We need the outer layer of the right hip belt on a wearable arm-lift device, 100 a year. It passes a strut's load, 120 N down and 24 mm outboard, to padding behind it.

Datum: the centre of the strut mount's four 6.5 mm bosses, at 17 mm fore and aft and 11 mm up and down. A 52 × 72 mm plate clamps from inside, centred 10 mm above the datum.

Drawn sharp, the corners of the belt's outer face lie 61 mm behind the datum and 72 mm ahead, with a flat between them. At the rear it turns 58° round a 60 mm radius. At the front it turns 65° round 70 mm and, 108 mm on, 41° round 62 mm. A 50 mm strap is sewn on just past that, its middle 6 mm above the datum.

Behind the rear corner, a fixed lumbar pad ends 43 mm away and its cover 86 mm away. Both are 95 mm high, and at those ends their middles are 21 and 26 mm above the datum. The belt slides on that pad, and must let out by 35 mm without leaving it. Expect sweat and daily bending.

The belt must bend round the hip but not stretch under the strut, so I cut it flat from a 2 mm laminated face cloth and shape it over a form.

Its rear end starts about 84 mm behind the rear corner, just short of the fixed cover. That gives some 41 mm of overlap on the lumbar pad; let out by 35 mm, it still covers about 6.

The height follows the load. It is 95 mm at the rear end and about 88 mm at the mount, so the 72 mm plate bears on cloth over its whole height. Ahead of the hip it narrows to 66 and then 60 mm, which leaves the thigh room and still takes the 50 mm strap. The front corners are rounded by 22 mm.

Four 7.3 mm holes pass the bosses with 0.4 mm all round, enough for cloth that shifts while it is sewn.

The part in CadQuery (millimetres):

```python
"""Right waist belt. Its rear end slides on the lumbar pad; a cord, whose clamps are sewn on later, ties it to the pad's fixed cover.
The origin is on the wearer's midline, with x to the right, y forward and z up. The brief's datum, on the belt's outer face, is at (148.4, -36.8, 36)."""

import math
import cadquery as cq

HIP_X, HIP_Y, HIP_Z = 171, -45, 40
HIP_FACING = 20  # the hip mounts look this far behind the side
BELT_FACE = -24
MOUNT_BOSS_D = 6.5
MOUNT_BOLTS = [(y, z) for y in (-17, 17) for z in (-15, 7)]
BELT_SKIN = 2  # the face cloth
BELT_REAR = -114
BELT_REAR_Z = 63
BELT_H = 95
BELT_SPLIT, BELT_SPLIT_GAP = 11, 1.5  # where the face cloth parts, out from the first fold
BELT_RADII = [60, 70, 62]
BELT_WIDTHS = [BELT_H, 92, 85, 66, 60]
BELT_CORNER = 22
UP = cq.Vector(0, 0, 1)
MOUNT = cq.Location((HIP_X, HIP_Y, HIP_Z), (0, 0, 1), -HIP_FACING)


def waist():
    """The belt's outer face, corner by corner from the spine round one hip."""
    rear, front = ((MOUNT * cq.Location((BELT_FACE, y, 0))).toTuple()[0] for y in (-61, 72))
    corners = [(33, BELT_REAR, BELT_REAR_Z), (rear[0], rear[1], 52), (front[0], front[1], 43), (97, 108, 42), (46, 112, 42)]
    return [cq.Vector(*corner) for corner in corners]


points = waist()
points[0] += (points[1] - points[0]).normalized() * (BELT_SPLIT + BELT_SPLIT_GAP)
ways = [(b - a).normalized() for a, b in zip(points, points[1:])]
normals = [way.cross(UP).normalized() for way in ways]  # level, away from the wearer's axis


def fold(k):
    """The round fold between panels k and k + 1: its ribs, each a lower and an upper point on the inner side and the normal there."""
    n0, n1 = normals[k], normals[k + 1]
    e0, e1 = UP.cross(n0), UP.cross(n1)
    radius, width = BELT_RADII[k], BELT_WIDTHS[k + 1]
    angle = math.acos(n0.dot(n1))
    reach = radius * math.tan(angle / 2)
    centre = points[k + 1] - e0 * reach - n0 * radius
    start, end = (
        [(shift * way.z + edge * width / 2) / way.dot(e) for edge in (-1, 1)]
        for shift, way, e in ((-reach, ways[k], e0), (reach, ways[k + 1], e1))
    )
    ribs = []
    for f in (i / 6 for i in range(7)):
        n = n0 * math.cos(f * angle) + e0 * math.sin(f * angle)
        low, high = (centre + n * (radius - BELT_SKIN) + UP * (a + f * (b - a)) for a, b in zip(start, end))
        ribs.append((low, high, n))
    return ribs


def belt_end(k):
    """The lower and upper corners of the belt's first (0) or last (-1) end, on the inner side."""
    across = normals[k].cross(ways[k])
    return [points[k] - normals[k] * BELT_SKIN + across * (e * BELT_WIDTHS[k] / 2) for e in (-1, 1)]


folds = [fold(k) for k in range(len(BELT_RADII))]
starts = [belt_end(0), *[ribs[-1][:2] for ribs in folds]]
ends = [*[ribs[0][:2] for ribs in folds], belt_end(-1)]

# flat panels, the last with its two front corners rounded
panels = [
    cq.Face.makeFromWires(cq.Wire.makePolygon([a, c, d, b], close=True))
    for (a, b), (c, d) in zip(starts, ends)
]
front_corners = sorted(panels[-1].Vertices(), key=lambda v: v.X)[:2]
panels[-1] = panels[-1].fillet2D(BELT_CORNER, front_corners)
parts = [cq.Solid.extrudeLinear(panel, n * BELT_SKIN) for panel, n in zip(panels, normals)]

# round folds between them
for ribs in folds:
    sections = [
        cq.Wire.makePolygon([a, b, b + n * BELT_SKIN, a + n * BELT_SKIN], close=True)
        for a, b, n in ribs
    ]
    parts.append(cq.Solid.makeLoft(sections))

belt = cq.Workplane(obj=parts[0].fuse(*parts[1:], glue=True, tol=0.001))

# holes for the hip mount's bosses
holes = (
    cq.Workplane("YZ", origin=(BELT_FACE - BELT_SKIN - 3, 0, 0))
    .pushPoints(MOUNT_BOLTS)
    .circle((MOUNT_BOSS_D + 0.8) / 2)
    .extrude(BELT_SKIN + 6)
    .rotate((0, 0, 0), (0, 0, 1), -HIP_FACING)
    .translate((HIP_X, HIP_Y, HIP_Z))
)

result = belt.cut(holes)
```
